We need a ring that passes 600 A from a rotating bridge to a fixed lead in a tap changer; 8 kA flows for 3 s in a fault. Measure from the ring's axis and mid-plane. It sits on an insulating tube of 112 mm outside diameter. A copper terminal comes through the tube wall: its 24 mm nose, chamfered by 1 mm, ends flat at 56.5 mm radius and has an M8 thread for a screw from outside. Two sprung fingers slide round the ring, one above and one below, pressed on with 75 N. They grip a thickness of 16 mm and reach in to 62.5 mm radius. Spacers between the fingers begin at 92 mm radius. A carrier turns 19 mm above the mid-plane. All of this is in oil at up to 105 °C. Quantity: 600 a year.

The fingers need a smooth track all the way round and the terminal needs a flat seat, so this is a turned copper ring with a little milling, silver plated for the contacts. Thick tube as stock saves boring out a solid bar.

A band 32 mm tall, bored 112.2 mm, gives length on the tube and stays 3 mm under the carrier. From it stands a rib 16 mm thick and 144 mm across. The fingers overlap the rib by 72 - 62.5 = 9.5 mm, and its edges are rounded by 2 mm. The section is about 12 x 16 + 3.9 x 32 = 317 mm², and about 245 mm² beside the terminal, so even with all the current going one way round it carries no more than 2.5 A/mm².

In the bore a seat with a 23 mm flat at 56.5 mm radius meets the terminal's nose. Outside it the rib is flattened to 69.5 mm for the screw's head, with a 9 mm hole between.

The model, in FreeCAD:

```python
"""Collector ring."""

import FreeCAD as App
import Part
from FreeCAD import Vector
import math

M8_HOLE = 9
BLADE_T = 16  # all that the bridges grip
TUBE_D = 112
COLLECTOR_D = 144
COLLECTOR_HALF = 16
COLLECTOR_FLAT_R = 56.5
COLLECTOR_SCREW_R = 69.5
TERMINAL_NOSE_D = 24


def outline(points):
    """A closed face with square corners; a third number rounds that corner."""
    corners = [Vector(p[0], p[1], 0) for p in points]
    starts, ends, arcs = [], [], []
    for i, p in enumerate(points):
        corner = corners[i]
        radius = p[2] if len(p) == 3 else 0
        back = (corners[i - 1] - corner).normalize() * radius
        ahead = (corners[(i + 1) % len(corners)] - corner).normalize() * radius
        starts.append(corner + back)
        ends.append(corner + ahead)
        middle = corner + (back + ahead) * (1 - math.sqrt(0.5))
        arcs.append(Part.Arc(starts[i], middle, ends[i]).toShape() if radius else None)
    edges = []
    for i, arc in enumerate(arcs):
        if arc:
            edges.append(arc)
        edges.append(Part.makeLine(ends[i], starts[(i + 1) % len(starts)]))
    return Part.Face(Part.Wire(edges))


def make_collector_ring():
    r, band, rib, h = TUBE_D / 2 + 0.1, TUBE_D / 2 + 4, COLLECTOR_D / 2, COLLECTOR_HALF
    profile = outline([
        (r, -h),
        (band, -h, 1.5),
        (band, -BLADE_T / 2, 1),
        (rib, -BLADE_T / 2, 2),
        (rib, BLADE_T / 2, 2),
        (band, BLADE_T / 2, 1),
        (band, h, 1.5),
        (r, h),
    ])
    profile.rotate(Vector(0, 0, 0), Vector(1, 0, 0), 90)
    ring = profile.revolve(Vector(0, 0, 0), Vector(0, 0, 1), 360)

    # the terminal's seat
    width = TERMINAL_NOSE_D + 12
    seat = outline([
        (30, -width / 2, 6.5),
        (COLLECTOR_FLAT_R, -width / 2, 6.5),
        (COLLECTOR_FLAT_R, width / 2, 6.5),
        (30, width / 2, 6.5),
    ])
    seat.translate(Vector(0, 0, -h))
    ring = ring.cut(seat.extrude(Vector(0, 0, 2 * h)))

    flat = Part.makeBox(rib + 1 - COLLECTOR_SCREW_R, 60, 2 * h, Vector(COLLECTOR_SCREW_R, -30, -h))
    ring = ring.cut(flat)

    hole = Part.makeCylinder(M8_HOLE / 2, 20, Vector(rib, 0, 0), Vector(-1, 0, 0))
    return ring.cut(hole).removeSplitter()


result = make_collector_ring()
Part.show(result)
```
